In a bottle-testing head, a sprung gauge feels whether the neck is open, and the test air flows past it into the bottle. This part carries the gauge and slides in the head. One per station, 12 a year.

Heights are from the seat on which it rests:
- Above the seat: 18.5 mm wide for the first 4 mm, then bore 12 mm, closed at 43 mm. Air enters from the side at 11 mm by an 8.8 mm port, through a valve of 2.5 mm bore. A 4.2 mm port at the same height leads to the pressure transducer.
- Below the seat: bore 10.5 mm. The gauge screws on with M5, its upper face at -28 mm. It is changed with a spanner from below.
- Upward travel must end at 15 mm.
- A steel ring, 12.5 mm high, sits on top. Its bore is 7 mm in the lowest 2 mm and 9.4 mm above, where a spring, 7.6 mm inside, stands in it and presses it down, 2.6 to 10.5 N. A sensor at 29.5 mm must see steel from 2 mm of lift to the end of travel.

Air may be damp from bottles.

Nearly all of it is round, so it is turned from stainless 303, which cuts freely and stands damp air.

The guiding part is 11.9 mm across in the 12 mm bore. Its lower 8 mm is milled to a 9 mm square: the corners guide and rest on the seat, and air passes the flats. At the seat about 11 mm² stays open, twice the valve's 4.9 mm². An 8 mm waist above it, from 8 to 12 mm, leads the side air round to all four flats.

The round land from 12 to 15 mm is there for the sensor. At full lift it reaches from 27 to 30 mm, so steel still covers the sensor's axis after the ring has passed.

A 6.9 mm peg, 13 mm long, centres the ring and strikes the bore's end: 43 - 15 - 13 = 15 mm of travel. Below, an 8 mm shank ends in the M5 thread, with flats of 7 mm for the spanner.

The model, in OpenSCAD:

```openscad
// Stem. Air passes the four flats of its poppet. The corners guide it, and so does the round land over the waist, which lengthens the sensor's target.

$fn = 96;
eps = 0.01;

LEAD_IN = 0.5;
YOKE_Z = 366;
HEAD_L = 54;
DISC_BACK = 8;
GASKET_T = 5;
BOSS_L = 9;
POPPET_D = 11.9;
POPPET_FLATS = 9;
POPPET_L = 15;
STEM_D = 8;
PEG_D = 6.9;
PEG_L = 13;
TIP_D = 5;
TIP_L = 7;
TIP_RELIEF = [3.7, 2];  // diameter, length
STEM_FLATS = 7;  // a spanner holds the stem here while the gauge is changed
STEM_FLAT_L = 7;
WAIST = [STEM_D, 8, 12];  // diameter, foot and top of the groove that leads the ports to all four flats
GAUGE_H = 7;
GAUGE_OUT = 13;
GASKET_Z = YOKE_Z - HEAD_L - DISC_BACK - GASKET_T;
POPPET_Z = YOKE_Z - HEAD_L + BOSS_L;
STEM_L = POPPET_Z - GASKET_Z + GAUGE_OUT - GAUGE_H;

module post(d, z0, z1) {
    translate([0, 0, z0])
        cylinder(d = d, h = z1 - z0);
}

// Revolves an outline of [diameter, z] about z.
module turned(outline) {
    rotate_extrude()
        polygon([for (p = outline) [p[0] / 2, p[1]]]);
}

STEM_OUTLINE = [
    [TIP_D - 1, -STEM_L - TIP_L],
    [TIP_D, LEAD_IN - STEM_L - TIP_L],
    [TIP_D, -STEM_L - TIP_RELIEF[1]],
    [TIP_RELIEF[0], -STEM_L - TIP_RELIEF[1]],
    [TIP_RELIEF[0], -STEM_L],
    [STEM_D, -STEM_L],
    [STEM_D, 0]
];

module poppet() {
    linear_extrude(WAIST[1])
        intersection() {
            circle(d = POPPET_D);
            square(POPPET_FLATS, center = true);
        }
    post(WAIST[0], WAIST[1], WAIST[2]);
    post(POPPET_D, WAIST[2], POPPET_L);
    post(PEG_D, POPPET_L, POPPET_L + PEG_L);
}

module spanner_flats() {
    for (side = [0, 180])
        rotate([0, 0, side])
            translate([-STEM_D, STEM_FLATS / 2, -STEM_L - eps])
                cube([2 * STEM_D, 2, STEM_FLAT_L + eps]);
}

module stem() {
    difference() {
        union() {
            poppet();
            turned(concat([[0, -STEM_L - TIP_L]], STEM_OUTLINE, [[0, 0]]));
        }
        spanner_flats();
    }
}

stem();
```
